This is the beam of an equal-arm balance for 1 kg a side that must show 0.1 g. It rocks on a centre knife and carries a pan hook on a knife at each end.

From the centre edge:
- End edges 135 mm to each side, at the same height.
- Centre knife: Ø5.02 shank, edge 2.1 mm below its axis.
- End knives: Ø4.02 and Ø5.02 journals, edge 2.1 mm above their axis.
- Hooks: 2.28 mm thick, Ø9 eye. They swing 14° outwards and must stay on their knives.
- Hard stop rings in front and behind, 13 mm apart; allow 0.5 mm of float each way.
- A fixed cross-piece starts 15.9 mm below.
- M4 stud for the pointer, 16.5 mm above; M3 stud for an ornament at each end.
- Centre of gravity, assembled, 1 to 6 mm below.
- Load: 12.3 N an end, from 1 kg and 0.25 kg of pan, chains and hook. 300 a year.

The beam is sand cast in brass CC754S, then machined. All the knife holes are made in one set-up, which brings the arms close to equal. For 0.1 g in 1 kg they must match within 0.0135 mm, closer than the holes and the ground edges can be trusted to come. So the end knives are turned in their seats last, until full loads balance when swapped; each degree moves an edge 0.04 mm along the arm. The centre hole lies 2.1 mm above the edge line and the end holes 2.1 mm below it, so all three edges come into one line.

The arms taper from Ø15 to Ø11. Stiffness sets that size: taken as 14 mm throughout, an arm droops about 0.05 mm under full load. Their axis is 6.5 mm below the edges, which brings the centre of gravity down.

Each end is a Ø24 box, 12 mm thick, with a 6.5 mm wide cavity open below. Its walls keep the hook on the knife, and its wide mouth lets the hook swing.

The centre block is milled to 12 mm, which gives the 0.5 mm float between the stop rings. Its belly is flat and ends 14.5 mm down, 1.4 mm clear of the cross-piece.

The model, in FreeCAD:

```python
"""Beam, from the centre edge; y points up and z to the front."""

import math

import FreeCAD as App
import Part
from FreeCAD import Vector

PITCH = {1.6: 0.35, 2: 0.4, 3: 0.5, 4: 0.7, 5: 0.8, 8: 1.25}  # ISO metric coarse
DRAFT, STOCK, EDGE_R = 2, 1.5, 0.7  # castings lie flat and part at z = 0
SMALL_M = 4
SMALL_THREAD = 6
ARM, AXIS_Y, BOX_D, BOX_T, BOX_SEAT = 135, -6.5, 24, 12, 11.2
CAVITY_W, CAVITY_L, CAVITY_TOP, MOUTH_Y = 6.5, 11.5, 2.5, -12  # inside
BLOCK_W, BLOCK_T, BLOCK_TOP = 17, 12, 16.5
END_M = 3
KNIFE_D = 5
PILOT_D = 4
EDGE_OFF = 2.1
CENTRE_SEAT, END_SEATS = (0, EDGE_OFF), [(-ARM, -EDGE_OFF), (ARM, -EDGE_OFF)]
BEAM_ARM = [(0, 0), (7.5, 0), (7.3, 40, 900), (5.5, 111), (6, 111.7), (5.5, 112.4), (6.5, 114, 1), (4.6, 117.5, 3), (6.8, 121, 2), (4, 126), (0, 126)]
BOX = [(0, -BOX_T / 2), (BOX_D / 2 - 0.2, -BOX_T / 2, EDGE_R), (BOX_D / 2, 0), (BOX_D / 2 - 0.2, BOX_T / 2, EDGE_R), (0, BOX_T / 2)]
BEAM_BLOCK = [(BLOCK_W / 2, BLOCK_TOP + STOCK, 1), (BLOCK_W / 2, AXIS_Y, 1)]
BEAM_BELLY = [(14, AXIS_Y + 2, 1), (14, -13, 1), (6, -14.5, 15)]
BEAM_PLAN = [(0, BLOCK_T / 2), (14, BLOCK_T / 2), (20, 8), (ARM, 8)]

ORIGIN = Vector(0, 0, 0)
X, Y, Z = Vector(1, 0, 0), Vector(0, 1, 0), Vector(0, 0, 1)


def outline(corners, inset=0):
    """A closed polygon; a corner's third number is its fillet radius.

    An inset outline needs a fillet on every corner.
    """
    points = [Vector(c[0], c[1], 0) for c in corners]
    bends = []
    for i, (x, y, *radius) in enumerate(corners):
        corner = points[i]
        if not radius:
            bends.append([corner])
            continue
        r = radius[0]
        before = (points[i - 1] - corner).normalize()
        after = (points[(i + 1) % len(points)] - corner).normalize()
        bisector = (before + after).normalize()
        sine, cosine = bisector.cross(after).Length, bisector.dot(after)
        centre = corner + bisector * (r / sine)
        tangent = r * cosine / sine
        arc = [corner + before * tangent, centre - bisector * r, corner + after * tangent]
        bends.append([centre + (p - centre) * ((r - inset) / r) for p in arc])
    edges = []
    for i, bend in enumerate(bends):
        edges.append(Part.makeLine(bends[i - 1][-1], bend[0]))
        if len(bend) == 3:
            edges.append(Part.Arc(*bend).toShape())
    return Part.Wire(edges)


def both_sides(half):
    return half + [(-x, *rest) for x, *rest in reversed(half)]


def both_faces(half):
    return half + [(x, -z, *rest) for x, z, *rest in reversed(half) if z]


def upright(corners):
    """A flat face in the XZ plane."""
    return Part.Face(outline(corners)).rotated(ORIGIN, X, 90)


def turned(corners):
    return upright(corners).revolve(ORIGIN, Z, 360)


def drafted(corners, thickness):
    """A flat casting, drafted both ways from its parting."""
    height = thickness / 2
    inset = height * math.tan(math.radians(DRAFT))
    top = outline(corners, inset).translated(Vector(0, 0, height))
    half = Part.makeLoft([outline(corners), top], True, True)
    top_face = max(half.Faces, key=lambda f: f.CenterOfMass.z)
    half = half.makeFillet(EDGE_R, top_face.Edges)
    return half.fuse(half.mirror(ORIGIN, Z)).removeSplitter()


def drilled_depth(d, depth):
    return depth + 3 * PITCH[d]


def tapped(d, depth):
    """A blind tapped hole under z = 0."""
    core, floor = (d - PITCH[d]) / 2, drilled_depth(d, depth)
    return turned([(0, 0), (0, -floor - 0.6 * core), (core, -floor), (core, -depth), (d / 2, -depth), (d / 2, 0)])


def slot(x, y, length, width):
    """A round-ended slot along x, cut downwards from y."""
    half, r = (length - width) / 2, width / 2
    a, b = Vector(x - half, y, -r), Vector(x + half, y, -r)
    c, d = Vector(x + half, y, r), Vector(x - half, y, r)
    wire = Part.Wire([
        Part.makeLine(a, b),
        Part.Arc(b, Vector(x + half + r, y, 0), c).toShape(),
        Part.makeLine(c, d),
        Part.Arc(d, Vector(x - half - r, y, 0), a).toShape(),
    ])
    return Part.Face(wire).extrude(Vector(0, -BOX_D, 0))


def beam_casting():
    arm = turned(BEAM_ARM).rotated(ORIGIN, Y, 90).translated(Vector(0, AXIS_Y, 0))
    # the arms flatten into the block's faces
    plan = upright(both_faces(BEAM_PLAN)).translated(Vector(0, -BOX_D, 0)).extrude(Vector(0, 2 * BOX_D, 0))
    half = arm.common(plan).fuse(turned(BOX).translated(Vector(ARM, AXIS_Y, 0)))
    beam = half.fuse(half.mirror(ORIGIN, X)).removeSplitter()
    for shape in BEAM_BLOCK, BEAM_BELLY:
        beam = beam.fuse(drafted(both_sides(shape), BLOCK_T)).removeSplitter()
    return beam


beam = beam_casting()

# seats for the pointer and the finials
beam = beam.common(
    Part.makeBox(
        2 * (ARM + BOX_SEAT), 2 * BOX_D, BOX_D,
        Vector(-ARM - BOX_SEAT, BLOCK_TOP - 2 * BOX_D, -BOX_D / 2),
    )
)

beam = beam.cut(Part.makeCylinder(KNIFE_D / 2, 2 * BOX_D, Vector(*CENTRE_SEAT, -BOX_D)))
for seat in END_SEATS:
    beam = beam.cut(Part.makeCylinder(PILOT_D / 2, 2 * BOX_D, Vector(*seat, -BOX_D)))
    beam = beam.cut(Part.makeCylinder(KNIFE_D / 2, BOX_T, Vector(*seat, 0)))

for y, length in (CAVITY_TOP, CAVITY_L), (MOUTH_Y, BOX_D + CAVITY_W):
    for x in (-ARM, ARM):
        beam = beam.cut(slot(x, y, length, CAVITY_W))

beam = beam.cut(
    tapped(SMALL_M, SMALL_THREAD + 1).rotated(ORIGIN, X, -90).translated(Vector(0, BLOCK_TOP, 0))
)

for s in (1, -1):
    beam = beam.cut(
        Part.makeCylinder(END_M / 2, BOX_SEAT, Vector(s * ARM, AXIS_Y, 0), Vector(s, 0, 0))
    )

result = beam.removeSplitter()
Part.show(result)
```
